We need the block that carries a small test table sideways. The datum is the cross screw's axis, midway between two plates whose inner faces are 69 mm apart.

The block must travel at least 15 mm each way and be stopped by the plates before 16 mm; beyond that, clamps on the table hit the pencil holder. It rides on two 8 mm rods, level with the screw and 42.5 mm either side of it, through four ball bushes 15 mm across and 17 mm long, bonded in. The M10 screw drives a brass nut, 14.03 x 20 mm, pressed in.

The carriage's top lies 13 mm below the axis, the table's underside 11 mm above. Four M3 screws from the table enter 6 mm, at ±54 mm along and ±13 mm across. At one end a housing stands 60.5 mm from the middle. Loads are 10 N down and 10 N along the block. Volume is 300 a year.

The stroke fixes the width: (69 - 38)/2 = 15.5 mm each way, inside the window of 15 to 16. The height follows from the neighbours, 11 mm up to the table and 12.5 mm down, which leaves 0.5 mm over the carriage. A length of 119 mm clears the housing by 1 mm and still carries the table's outer screws.

What matters is that both rod bores and the nut's seat are parallel. I mill the block from 6061-T6 and cut all three in one holding. The rod bores go straight through at 15.03 mm, which leaves room for the bonding compound. A bush goes in from each side, so the pair fills 34 of the 38 mm and resists tilting as well as the width allows.

The nut's seat is 14 mm across and 20 mm deep, and an 11 mm passage carries the M10 screw on through. The M3 threads are blind, with about 3 mm of metal between them and the bush bores.

The part in build123d (millimetres):

```python
"""Cross slide. Origin in the middle of the underside, 12.5 mm below the cross screw's axis; x runs along the block, y along the screw, z up to the table."""

from build123d import *

PITCH = {3: 0.5, 4: 0.7, 5: 0.8, 6: 1, 8: 1.25, 10: 1.5}  # ISO 261 coarse
BUSH_LM8S = (8, 15, 17)
BOND = 0.03  # room for retaining compound
EDGE = 0.6  # bright chamfer on the aluminium bars
LEAD_IN = 0.3  # chamfer at the mouth of a seat
TABLE_ENGAGED = 6
CROSS_Z = 83.5
CROSS_ROD_X = 42.5
SLIDE_Z, SLIDE_H = 71, 23.5
SLIDE_W = 38  # it meets the plates before a clamp knob comes into the pencil holder's path
SLIDE_L = 119  # its end clears the nut housing
CROSS_NUT_D = 14
CROSS_NUT_L = 20
CROSS_PASSAGE_D = 11
TABLE_SCREW_X = 54
TABLE_SCREW_Y = 13
Y = Vector(0, 1, 0)
SIDES = (-1, 1)
ON_PLANE = (Align.CENTER, Align.CENTER, Align.MIN)
UNDER_PLANE = (Align.CENTER, Align.CENTER, Align.MAX)


def facing(at, way, across=None):
    """A place whose z axis points the given way, and its x axis across."""
    return Plane(at, x_dir=across, z_dir=way).location


def bore(d, depth):
    """A flat-bottomed or through hole under each current location."""
    Cylinder(d / 2, depth, align=UNDER_PLANE, mode=Mode.SUBTRACT)


def seat(d, depth):
    """A reamed or bored hole with a lead-in."""
    bore(d, depth)
    Cone(d / 2 - LEAD_IN, d / 2 + LEAD_IN, 2 * LEAD_IN, align=UNDER_PLANE, mode=Mode.SUBTRACT)


def drill(d, depth):
    """A blind hole that ends in the drill's point."""
    bore(d, depth)
    with Locations((0, 0, -depth)):
        Cone(0, d / 2, 0.3 * d, align=UNDER_PLANE, mode=Mode.SUBTRACT)


def tap_depths(m, engaged):
    """How deep tap and drill go for a screw that enters by so much."""
    run_out = round(1.6 * PITCH[m], 1)
    return engaged + run_out, engaged + 2 * run_out


def tap(m, engaged):
    """A blind tapped hole."""
    thread, core = tap_depths(m, engaged)
    bore(m, thread)
    drill(round(m - PITCH[m], 1), core)


axis = CROSS_Z - SLIDE_Z
with BuildPart() as slide:
    Box(SLIDE_L, SLIDE_W, SLIDE_H, align=ON_PLANE)
    chamfer(slide.edges().filter_by(Axis.Z), EDGE)
    with Locations(facing((0, -SLIDE_W / 2, axis), -Y)):
        seat(CROSS_NUT_D, CROSS_NUT_L)
        bore(CROSS_PASSAGE_D, SLIDE_W)
    for s in SIDES:
        with Locations(*[facing((s * CROSS_ROD_X, t * SLIDE_W / 2, axis), Y * t) for t in SIDES]):
            seat(BUSH_LM8S[1] + BOND, SLIDE_W)  # two LM8SUU bushes, bonded
    with Locations((0, 0, SLIDE_H)), GridLocations(2 * TABLE_SCREW_X, 2 * TABLE_SCREW_Y, 2, 2):
        tap(3, TABLE_ENGAGED)

result = slide.part
```
